In a servo motor, the front bearing's outer ring has to be held from behind against a push of 590 N on the shaft. The datum is the back face of the aluminium hub round that bearing.
- The bearing is 85 mm outside, and its outer ring stands 0.03 to 0.08 mm proud of the hub's face. The hub is 106 mm across.
- Four M5 screws come through the hub on a 94 mm circle at 45° and reach 5 mm past its face. Nobody can hold a nut there.
- A shaft collar of 56 mm turns inside the part, and must pass through it at assembly.
- Coil ends surround the part. They narrow toward the rear, to 109 mm inside diameter at 5 mm behind the hub's face. A turning plate stands 8.5 mm behind the hub's face.
- Dry, up to about 100 °C. 3,000 are needed a year.

The part is a clamp ring that is also the nut for four screws. A flat ring does both, so it is laser cut from S235 plate, drilled and tapped in a jig, and zinc plated. Aluminium would give weaker threads in the same thickness.

It is 5 mm thick. That uses all of the screws' 5 mm reach, a full diameter of M5 thread, and leaves 3.5 mm to the turning plate. The push adds only 590/4 = 148 N to each screw.

The 76 mm bore laps the 85 mm bearing ring by 4.5 mm all round and passes the collar with 10 mm to spare on each side. The outside is 104 mm: 2.5 mm of metal stays outside each thread, and the coils are (109 - 104)/2 = 2.5 mm away at the ring's rear edge, where they come nearest. Since the bearing stands proud, the flat face presses on it first, and needs no step.

The model, in FreeCAD:

```python
"""Bearing retainer."""

import FreeCAD as App
import Part
from FreeCAD import Vector
from math import cos, radians, sin

COVER_SCREW_CIRCLE = 94
RETAINER, RETAINER_BORE, RETAINER_THICK = 104, 76, 5


def ring_of(circle, count, first):
    """Points evenly round a circle of that diameter, the first at that angle."""
    turns = [radians(first + k * 360 / count) for k in range(count)]
    return [(circle / 2 * cos(t), circle / 2 * sin(t)) for t in turns]


COVER_SCREWS = ring_of(COVER_SCREW_CIRCLE, 4, 45)

retainer = Part.makeCylinder(RETAINER / 2, RETAINER_THICK)
bore = Part.makeCylinder(RETAINER_BORE / 2, RETAINER_THICK + 2, Vector(0, 0, -1))
holes = [
    Part.makeCylinder(5 / 2, RETAINER_THICK + 2, Vector(x, y, -1))
    for x, y in COVER_SCREWS
]
retainer = retainer.cut([bore] + holes)

result = retainer
Part.show(result)
```
